- One of a pair, left and right, that carries two cross bars to which coiled power cables are tied.
- Datum: rear face of the front upright's flange, on the cabinet's centre line, level with the middle of the studs.
- Upright: flange from 100 to 128 out from the centre line, with M6 studs 108 out and 30 above and below the datum.
- Cross bars: ends 126 out, rear faces 76 and 388 behind the datum. Each end takes two M5 screws, 16 in front of its rear face and 14 above and below the datum.
- Load: about 150 N on each arm, shared by the bars.
- Room: up to 145 from the centre line.
- Indoors, dry. 1,000 a year, half for each side.

This is a bracket that reaches 388 mm back from two studs. The bars load it with 75 N at 60 mm and 75 N at 372 mm, which is 32 N m at the upright. Over studs 60 mm apart, that pulls one of them with about 540 N.

I fold it from 2 mm galvanised sheet, laser cut. A foot lies on the flange, and a leg stands on edge, where the sheet is stiff against weight. The leg is 100 mm high at the front, for a bending stress of only about 10 MPa, and tapers to 50 mm at the rear, where little moment is left.

The leg's inner face lies 126 mm out and meets the bars' ends. Stud holes are 7 mm and screw holes 5.5 mm. The outline and holes are the same above and below the middle, so the arm turned over fits the other side, and one part serves as both.

The model, in build123d:

```python
"""Stay arm."""

from functools import cache
from build123d import *

CLEAR = {3: 3.2, 4: 4.5, 5: 5.5, 6: 7, 8: 9, 12: 13}  # holes for screws
UPRIGHT_T = 2
UPRIGHT_EDGE_X = 100
COVER_Y = -419.5
COVER_T = 1.5
FLANGE_Y = COVER_Y + COVER_T  # front face of the uprights' flanges
SEAT_Y = FLANGE_Y + UPRIGHT_T  # their back, where plates and carriers sit
PLATE_T = 2
STUD_X = 108
CARRIER_STUD = 30
BAND_H = 100  # of the plates and arms that span the uprights
CARRIER_X = 128
STAY_YS = (-340, -28)
STAY_H = 50
STAY_LEG = 26
STAY_ROW = 14
STAY_SCREW = 16  # in front of a bar's face
THROUGH = 2500


def strip(points, t, plane, r=None):
    """Section of folded sheet: points run along one face, the metal lies to their left, r is the inside radius."""
    r, face = r or t, [Vector(p) for p in points]
    ways = [(b - a).normalized() for a, b in zip(face, face[1:])]
    lefts = [Vector(-w.Y, w.X) for w in (ways[0], *ways, ways[-1])]
    back = [p + (m + n) * (t / (1 + m.dot(n))) for p, m, n in zip(face, lefts, lefts[1:])]
    with BuildSketch(plane) as section:
        Polygon(*face, *reversed(back), align=None)
        for k in range(1, len(face) - 1):
            outer, inner = (face[k], back[k]) if ways[k - 1].cross(ways[k]).Z > 0 else (back[k], face[k])
            fillet(section.vertices().sort_by_distance(inner)[0], r)
            fillet(section.vertices().sort_by_distance(outer)[0], r + t)
    return section.sketch


def holes(plane, spots, d, reach=THROUGH):
    """Round holes that go reach to both sides of the plane."""
    with BuildSketch(plane) as pattern:
        with Locations(*spots):
            Circle(d / 2)
    extrude(pattern.sketch, reach, both=True, mode=Mode.SUBTRACT)


@cache
def make_stay_arm():
    """Reaches back from a front upright; turned over, it serves the other side."""
    reach = STAY_YS[1] - SEAT_Y
    with BuildPart() as arm:
        extrude(strip([(UPRIGHT_EDGE_X, 0), (CARRIER_X, 0), (CARRIER_X, reach)], PLATE_T, Plane.XY), BAND_H / 2, both=True)
        with BuildSketch(Plane.YZ):
            edge = [(0, BAND_H / 2), (STAY_LEG, BAND_H / 2), (reach, STAY_H / 2)]
            Polygon(*((y, -z) for y, z in edge), *reversed(edge), align=None)
        extrude(amount=CARRIER_X, mode=Mode.INTERSECT)
        holes(Plane.XZ, [(STUD_X, z) for z in (-CARRIER_STUD, CARRIER_STUD)], CLEAR[6])
        holes(Plane.YZ, [(y - STAY_SCREW - SEAT_Y, z) for y in STAY_YS for z in (-STAY_ROW, STAY_ROW)], CLEAR[5])
    return arm.part


result = make_stay_arm()
```
